A player sets a launching head's elevation by hand and locks it with this screw, without tools. It passes a 4.2 mm wide arc slot in a 2 mm steel cheek, 12 mm from the tilt axis, and enters an M4 insert that spans 2.1 to 6.1 mm below the cheek's outer face; a 7 mm screw head sits on the tilt axis itself. The head weighs 0.34 kg at 78 mm from that axis, so the lock must hold 0.26 N m indoors, and 20,000 screws are needed a year.

Holding 0.26 N m at 12 mm takes 22 N of friction, or about 110 N of clamping at a coefficient of 0.2. On an M4 thread that needs roughly 0.2 × 110 N × 4 mm = 0.09 N m, which is 15 N at the edge of a 12 mm head. Fingers manage that, so no lever or wing is needed.

A 12 mm head also covers the slot well and stays 2.5 mm clear of the screw on the tilt axis. It is 16 mm long, enough for thumb and finger, and has 0.8 mm chamfers at both ends.

The shank is 6 mm long and engages 3.9 mm of the insert. Its tip has a 0.4 mm chamfer to find the thread through the slot. Free-cutting brass turns and knurls quickly from bar and needs no plating indoors.

The part in CadQuery (millimetres):

```python
"""Pitch screw. Its thread and the knurl round its head are drawn plain."""

import cadquery as cq

PITCH_SCREW = dict(thread=4, shank=6, head_d=12, head_h=16, edge=0.8)


def knurled_screw(thread, shank, head_d, head_h, edge):
    return (
        cq.Workplane("XY")
        .circle(head_d / 2)
        .extrude(head_h)
        .edges("%CIRCLE")
        .chamfer(edge)
        .faces("<Z")
        .workplane()
        .circle(thread / 2)
        .extrude(shank)
        .faces("<Z")
        .edges()
        .chamfer(0.4)
    )


def make_pitch_screw():
    return knurled_screw(**PITCH_SCREW)


result = make_pitch_screw()
```
